- Seals the joint between two grooved 3 inch pipe ends inside a two-piece bolted housing.
- Datum: the plane where the pipe ends meet, on the pipe axis.
- Pipes: 88.9 mm outside diameter. The smooth sealing band runs 15.9 mm from each end to the groove.
- Housing pocket: 101.4 mm diameter and 30 mm wide at its bottom, with 2 mm corners, centred on the datum.
- The housing closes radially over the gasket when its two bolts are tightened.
- Pressure inside: 12.1 bar of water, or 2.5 bar of air for years at a time.
- 4 to 50 °C in the valve room; some joints see stagnant water.
- Eight per system, 4,800 a year.

Air at low pressure is the hard case, because it gives the seal little help. The ring therefore starts with interference: its lips are 87.3 mm in diameter on an 88.9 mm pipe, and its back is 103 mm in a 101.4 mm pocket. Closing the housing takes 7.85 mm of rubber height down to 6.25 mm, about 20%.

The section is a channel open toward the joint. Pressure enters it and pushes each leg harder onto its pipe, so the seal tightens as the load rises. The legs are 2.8 mm thick at the lip and the back is 2.4 mm.

At 30 mm wide it fills the pocket, and each lip stays 0.9 mm short of the pipe's groove.

EPDM suits water and air. The ring is compression moulded, with the parting line at the middle of the back, away from the lips, and is stretched off its core.

The model, in CadQuery:

```python
"""Coupling gasket. A channel, open toward the joint: each leg is squeezed onto a pipe end, and the pressure inside adds to it."""

import cadquery as cq

PIPE_D = 88.9
POCKET_R = 50.7
GASKET_W, GASKET_BITE, GASKET_LEG, GASKET_BACK = 30, 0.8, 2.8, 2.4

lip, back, w = PIPE_D / 2 - GASKET_BITE, POCKET_R + GASKET_BITE, GASKET_W / 2
half = [(back, w), (lip, w), (lip, w - GASKET_LEG), (back - GASKET_BACK, w - GASKET_LEG - 0.5)]
points = half + [(r, -z) for r, z in reversed(half)]

# the corners of the back are rounded, inside and out; the lips stay sharp
section = (
    cq.Sketch()
    .polygon(points + points[:1])
    .vertices(">X or >>X[-2]")
    .fillet(2)
)
gasket = cq.Workplane("XZ").placeSketch(section).revolve(360, (0, 0, 0), (0, 1, 0))

result = gasket
```
